- Seals a cable receptacle on a servo motor's housing to IP65.
- Datum: receptacle's centre.
- Receptacle: flange 38.1 square with corners of 4.35 radius, four 3.2 mm holes on a 29.4 square for M3 screws, and a round body 28.5 across that passes into the housing.
- Housing: flat machined seat, at least 39 wide, round a hollow 33 square with a screw boss in each corner.
- The screws close the joint to 0.8 mm.
- Oil and coolant mist outside, up to about 90 °C.
- 40,000 a year, two for each motor.

The sealing land is narrow: (38.1 - 33) / 2 = 2.55 mm along each side. The gasket therefore covers the whole flange and stands 0.3 mm past it all round, so a small shift in fitting costs no land.

It is 1 mm thick, which the 0.8 mm joint squeezes by a fifth. NBR stands the oil and coolant. A flat outline with five holes is cut from sheet on a steel-rule die.

The centre hole is 29 mm, 0.25 clear of the receptacle's body all round. The four screw holes are 3.2, the same as in the flange, so the screws hold the gasket in place.

The model, in FreeCAD:

```python
"""Receptacle gasket."""

import FreeCAD as App
import Part
from FreeCAD import Vector

SHELL_REAR_D = 28.5
PLATE_W = 38.1
PLATE_HOLES_APART = 29.4
PLATE_HOLE_D = 3.2
PLATE_HOLES = [(i * PLATE_HOLES_APART / 2, j * PLATE_HOLES_APART / 2) for i, j in ((1, 1), (-1, 1), (-1, -1), (1, -1))]
GASKET_T = 1

w = PLATE_W + 0.6
gasket = Part.makeBox(w, w, GASKET_T, Vector(-w / 2, -w / 2, 0))
corners = [e for e in gasket.Edges if abs(e.Vertexes[0].Z - e.Vertexes[-1].Z) > GASKET_T / 2]
gasket = gasket.makeFillet(4.6, corners)

holes = [Part.makeCylinder(SHELL_REAR_D / 2 + 0.25, GASKET_T + 2, Vector(0, 0, -1))]
for x, y in PLATE_HOLES:
    holes.append(Part.makeCylinder(PLATE_HOLE_D / 2, GASKET_T + 2, Vector(x, y, -1)))
gasket = gasket.cut(holes)

result = gasket
Part.show(result)
```
